- The elbow of a folding crane arm is a vertical pin held by a fork. This is the fork's upper plate. Datum: the pin's axis, x along the outer arm.
- Pin: Ø40, with a Ø60 head that lies on the plate. A Ø6 dowel at x = −27 keeps the pin from turning.
- Below the plate: a Ø50 spacer round the pin, and the elbow's Ø101.6 sleeve, whose top ends 3 mm lower. The outer arm and its load, about 1 kN, rest on the spacer through this plate alone.
- Arm: a 76.2 mm square tube that starts at x = 135; its top is level with the plate's underside.
- The fork's lower plate is 165 mm further down. The elbow's 1.2 kN·m therefore pulls this plate along the arm with 7.3 kN.
- The two plates' bores must share one axis.
- Yearly need: 120.

The pull of 7.3 kN lies in the plane of the plate, and only the 1 kN on the spacer bends it, so a flat laser-cut piece of S355 does it. At 12.7 mm thick the pin presses on its bore with 7,300 / (40 × 12.7) = 14 MPa, and the section beside the bore, 70 × 12.7, sees 8 MPa. The bending is greatest where the tube starts: 1,000 N × 135 mm on a section 97 × 12.7 gives 135,000 / (97 × 12.7² / 6) = 52 MPa, and 58 MPa with the pull. S355 yields at 355 MPa, but the tube's welds end here, and a weld's end tires long before that. Each lift of 80 kg swings the bending by 785 × 135 / (97 × 12.7² / 6) = 41 MPa, and its pull of 785 × 1,300 / 165 = 6,200 N adds 5 MPa. The end of such a weld bears about 50 MPa two million times, so 46 MPa passes, with little to spare: the plate must not be thinner.

The nose is a 55 mm radius, which just covers the elbow's sleeve. From there the sides taper to 88 mm at x = 235. The plate thus overlaps the tube by 100 mm and stands 6 to 11 mm proud on each side, enough for a fillet weld along both edges.

Welding moves the plate, so the pin's bore waits. It is cut to 40.03 afterwards, with the fork located on its finished lower bore, and both then share one axis. The dowel's hole is reamed to 5.97 for a press fit.

The part in FreeCAD (millimetres):

```python
"""Upper fork plate."""

import math
import FreeCAD as App
import Part
from FreeCAD import Vector

T13 = 12.7
TAPER_BEARING = {32015: (75, 115, 25, 19), 32008: (40, 68, 19, 14.5)}  # bore, outside, width, cup
PIN_D = TAPER_BEARING[32008][0]
PEG_FIT = 5.97
PIN_PEG_AT = Vector(-27, 0, 0)
FORK_NOSE_R = 55
FORK_END = 235
FORK_END_W = 88
PIN_HOLE = PIN_D + 0.03


def fork_plate_face():
    lean = math.asin((FORK_NOSE_R - FORK_END_W / 2) / FORK_END)
    x, y = FORK_NOSE_R * math.sin(lean), FORK_NOSE_R * math.cos(lean)
    nose = Part.Arc(Vector(x, y, 0), Vector(-FORK_NOSE_R, 0, 0), Vector(x, -y, 0)).toShape()
    sides = Part.makePolygon([
        Vector(x, -y, 0),
        Vector(FORK_END, -FORK_END_W / 2, 0),
        Vector(FORK_END, FORK_END_W / 2, 0),
        Vector(x, y, 0),
    ])
    return Part.Face(Part.Wire([nose] + sides.Edges))


plate = fork_plate_face().extrude(Vector(0, 0, T13))
end_corners = [
    e for e in plate.Edges
    if abs(e.CenterOfMass.x - FORK_END) < 0.01 and abs(e.CenterOfMass.z - T13 / 2) < 0.01
]
plate = plate.makeFillet(5, end_corners)
plate = plate.cut(Part.makeCylinder(PIN_HOLE / 2, T13))
plate = plate.cut(Part.makeCylinder(PEG_FIT / 2, T13, PIN_PEG_AT))

result = plate
Part.show(result)
```
